- Ties an ankle cuff down to an exoskeleton's foot plate, one on each side of the shoe, so that the heel stays on the plate.
- Lower end: an M5 screw with a 10 mm washer in the plate's edge. The plate's notch for straps begins 20 mm behind that screw.
- Upper end: sewn to the outside of the cuff, which reaches from 120 to 190 mm above the screw.
- Pull: a relaxed leg of about 14 kg, 140 N, shared by two.
- It lies against the shoe, and must follow the ankle without chafing.
- 120 a year.

This only pulls, and must give way sideways, so it is a flat strip of 1.5 mm webbing.

At 36 mm wide it keeps 2 mm clear of the notch's rear end. It runs to 176 mm above the screw, which lays 56 mm of it on the cuff for sewing and stops 14 mm short of the cuff's upper edge.

The screw hole is 5.5 mm, with 9 mm of cloth below it. At 70 N the screw presses on the hole's edge with 70 / (5 × 1.5) = 9.3 MPa, and the washer's grip takes part of that. Corners are rounded by 2 mm.

Outline and hole are cut in one stroke with a hot die, which fuses the ends of the yarns. Cut cold, the webbing would fray, and the screw could work out through the cloth below its hole. The strip is the same on both faces, so one shape fits either side of either foot.

The part in CadQuery (millimetres):

```python
"""Stirrup."""

import cadquery as cq

WEBBING = 1.5
FOOT_HALF = 52
FOOT_Z = (-141, -115)
ANKLE_CUFF = (-56, 62, -FOOT_HALF, FOOT_HALF, -8, 62)


def make_stirrup():
    """Webbing from the foot plate up to the ankle cuff. Drawn flat, with the screw's axis at the origin and Y up; FOOT_Z and ANKLE_CUFF are measured from the ankle's centre, 128 above the screw."""
    top = ANKLE_CUFF[5] - 14 - sum(FOOT_Z) / 2
    return (
        cq.Workplane("XY", origin=(0, -12, 0))
        .box(36, top + 12, WEBBING, centered=(True, False, False))
        .edges("|Z")
        .fillet(2)
        .faces(">Z")
        .workplane(origin=(0, 0, 0))
        .hole(2 * 2.75)
    )


result = make_stirrup()
```
